Roller conveyors at a lift's landings stand on legs of 60 x 40 mm steel tube, and each leg needs a foot that spreads up to 3 kN over a concrete floor. An M12 wedge anchor, with a nut of 18 mm across flats, must hold it down from one side only, in line with the tube's longer dimension, and must be reachable with a socket beside the standing leg. Carts and people pass close by, so nothing should reach further than 80 mm from the leg's centre. The volume is 360 a year.

With the anchor on one side only, the plate is placed off centre. It is 8 mm mild steel, 110 x 56 mm, laser-cut and welded under the leg.

On three sides it stands 8 mm past the tube, just enough for a fillet weld. On the fourth it reaches 72 mm from the leg's centre, inside the 80 mm limit. The anchor hole lies at 52 mm, so 22 mm from the tube's face: room for the nut and for a socket round it. The hole is 13.5 mm, which lets the anchor be drilled through the foot in place.

Pressure on the floor averages 3,000 / (110 x 56) = 0.49 MPa. The leg stands 17 mm off the plate's middle, so at the edge away from the anchor it rises to 0.49 x (1 + 6 x 17 / 110) = 0.94 MPa, which is still little for concrete. The corners are rounded to 6 mm for the sake of shoes and castors. The plate is symmetrical about its long axis, so one shape serves legs on either side of the conveyor.

CAD program (build123d, mm):

```python
"""Leg foot."""

from build123d import *

UP = (0, 0, 1)
FAR = (0, 1, 0)
IN = (1, 0, 0)
CLEAR = {3: 3.2, 4: 4.5, 5: 5.5, 6: 6.6, 8: 9, 10: 11, 12: 13.5, 16: 18, 20: 22}
LEG = (60, 40, 3)
FOOT = (110, 56, 8)
FOOT_ANCHOR = 52
STANDING = (Align.CENTER, Align.CENTER, Align.MIN)


def at(point, way=UP, side=None):
    """A place whose z axis points the given way."""
    return Plane(origin=Vector(point), x_dir=side or (FAR if way[0] else IN), z_dir=way).location


def boss(d, length, points=((0, 0, 0),), way=UP, mode=Mode.ADD):
    with Locations(*[at(point, way) for point in points]):
        Cylinder(d / 2, length, align=STANDING, mode=mode)


def holes(d, depth, points=((0, 0, 0),), way=UP):
    boss(d, depth, points, way, Mode.SUBTRACT)


with BuildPart() as part:
    with Locations(((FOOT[0] - LEG[0]) / 2 - 8, 0)):
        Box(*FOOT, align=STANDING)
    fillet(part.edges().filter_by(Axis.Z), 6)
    holes(CLEAR[12], FOOT[2], [(FOOT_ANCHOR, 0)])

result = part.part
```
